Each road wheel of a tracked vehicle hangs on a swinging arm. Please design the fixed pin on which the arm swings.

All lengths run outward from the outer face of the track frame, a 16 mm structural steel plate with a 50.2 mm hole for the pin. The pin is fixed there for good, and the plate's back must stay flush. The arm's two bronze bushes have a 45 mm bore, chamfered 2 mm at the mouth, and measure 100 mm over their flanges. The inner flange runs at 14 mm. A washer 6 mm thick with a 21 mm hole keeps the arm on, with 0.3 mm of end play, and an M20 locking nut 24 mm high, or a stand-off, holds the washer.

Hitting a kerb bends the pin with 1.8 kN m at its root. The joint is greased, but works in mud and water. Quantity: 480 a year.

Bending at the root governs. A 44.88 mm journal runs with 0.12 mm of play in the bushes and sees 1.8 kN m / 8,870 mm³ = 203 MPa. I take 42CrMo4, bought quenched and tempered, and turn the pin from bar. A 2 mm radius at the shoulder eases the stress there and fits inside the bushes' chamfer.

The pin is welded in. A collar 70 mm across and 14 mm high sets the arm's distance and gives the weld a large ring: an 8 mm fillet round it sees about 83 MPa. The 50 mm spigot is only 10 mm long, so it ends 6 mm short of the plate's back and leaves room for a second weld that stays flush. 42CrMo4 turns hard and cracks beside a weld that cools fast. So heat the collar, the spigot and the plate round them to 300 °C before both welds, use low-hydrogen wire, and let the joint cool slowly under a blanket.

The journal is 100.3 mm long. The washer clamps against its end, not against the arm, which keeps the 0.3 mm of play however hard the nut is tightened. The M20 thread starts behind a 5 mm relief.

The part in CadQuery (millimetres):

```python
"""Pivot pin."""

import cadquery as cq

HULL_HALF = 500
PIN_SPIGOT = 50
FRAME_T = 16
FRAME_X = HULL_HALF + FRAME_T
JOURNAL_X = 530
JOURNAL_D = 45
JOURNAL_LENGTH = 100
BOSS_D = 70
JOURNAL_R, BACK_WELD = 2, 6  # the radius at the journal's shoulder, and how far the spigot ends short of the frame's back

JOURNAL_END = JOURNAL_X + JOURNAL_LENGTH + 0.3 - FRAME_X

shoulder_z, r = JOURNAL_X - FRAME_X, JOURNAL_D / 2 - 0.06
start, lead = BACK_WELD - FRAME_T, 1
relief_end, end = JOURNAL_END + 5, JOURNAL_END + 33

# Radii and heights, with a lead-in chamfer on each outer corner
profile = [
    (0, start),
    # spigot
    (PIN_SPIGOT / 2 - lead, start),
    (PIN_SPIGOT / 2, start + lead),
    (PIN_SPIGOT / 2, 0),
    # boss
    (BOSS_D / 2 - lead, 0),
    (BOSS_D / 2, lead),
    (BOSS_D / 2, shoulder_z - lead),
    (BOSS_D / 2 - lead, shoulder_z),
    # journal
    (r, shoulder_z),
    (r, JOURNAL_END - lead),
    (r - lead, JOURNAL_END),
    # M20 end, with its relief
    (16.4 / 2, JOURNAL_END),
    (16.4 / 2, relief_end),
    (20 / 2 - lead, relief_end),
    (20 / 2, relief_end + lead),
    (20 / 2, end - lead),
    (20 / 2 - lead, end),
    (0, end),
]

result = (
    cq.Workplane("XZ")
    .polyline(profile)
    .close()
    .revolve(360, (0, 0), (0, 1))
    .edges("%CIRCLE")
    .filter(lambda e: abs(e.radius() - r) < 1e-3 and abs(e.Center().z - shoulder_z) < 1e-3)
    .fillet(JOURNAL_R)
)
```
